- Side wall of the hollow foot that props a loader's column from the front.
- Datum: the line where the tube's front face meets the base plate's top.
- Behind it: a 175 mm square tube, wall 6, outside corners of 15 mm radius. The cheek's outer face lies flush with the tube's side.
- Below it: the flat base plate.
- In front: a bent cover strip between the two cheeks. Its outer face stands 200 mm forward, rises 465 mm, turns through a 14 mm outside radius and leans back at 45° to the tube.
- All seams are welded.
- The foot as a whole carries about 300 N m fore and aft.
- Painted surroundings, coolant mist, hands nearby.
- Quantity: 240 a year.

Tube, base and cover strip give most of the outline: 200 mm forward, 465 mm high in front, with a 45° top edge and a 14 mm corner that follows the strip's bend.

The rear edge needs care. The cheek is flush with the tube's side, where the tube's corner curves away. An edge that stopped at the tube's front plane would leave a gap to weld across. So the cheek runs 3.4 mm further back, until its inner edge touches the curve, and is 668 mm high there.

It is 6 mm S235, the same as the tube wall, so that neither side of the weld is much thinner than the other. A flat piece with one radius suits the laser. Its edges are broken 0.5 mm on the grinder, because it is too wide for the vise, and it is painted with the finished column.

The model, in FreeCAD:

```python
"""Foot cheek."""

import math

import FreeCAD as App
import Part
from FreeCAD import Vector

EDGE_BREAK = 0.5
COLUMN_R = 15
FOOT_REACH, FOOT_H, FOOT_SLOPE, FOOT_T, FOOT_BEND_R = 200, 465, 45, 6, 8
Z = Vector(0, 0, 1)


def break_edges(piece, axis=Z):
    """Chamfers all edges of the two faces at the ends of that axis."""
    faces = sorted(piece.Faces, key=lambda f: f.CenterOfMass.dot(axis))
    return piece.makeChamfer(EDGE_BREAK, faces[0].Edges + faces[-1].Edges)


def plate(points, thickness):
    """A plate through points; a third number rounds that corner."""
    corners = [Vector(p[0], p[1], 0) for p in points]
    wire = Part.makePolygon(corners + corners[:1])
    piece = Part.Face(wire).extrude(Z * thickness)
    for x, y, radius in (p for p in points if len(p) == 3):
        middle = Vector(x, y, thickness / 2)
        edges = [e for e in piece.Edges if e.CenterOfMass.distanceToPoint(middle) < 0.001]
        piece = piece.makeFillet(radius, edges)
    return piece


def cheek_outline():
    """From the tube's front face forward; the cheek reaches back to the tube's round corner."""
    tuck = COLUMN_R - math.sqrt(COLUMN_R**2 - (COLUMN_R - FOOT_T + EDGE_BREAK) ** 2)
    top = FOOT_H + (FOOT_REACH + tuck) * math.tan(math.radians(FOOT_SLOPE))
    return [(-tuck, 0), (FOOT_REACH, 0), (FOOT_REACH, FOOT_H, FOOT_BEND_R + FOOT_T), (-tuck, top)]


def make_foot_cheek():
    cheek = plate(cheek_outline(), FOOT_T)
    return break_edges(cheek)


result = make_foot_cheek()
Part.show(result)
```
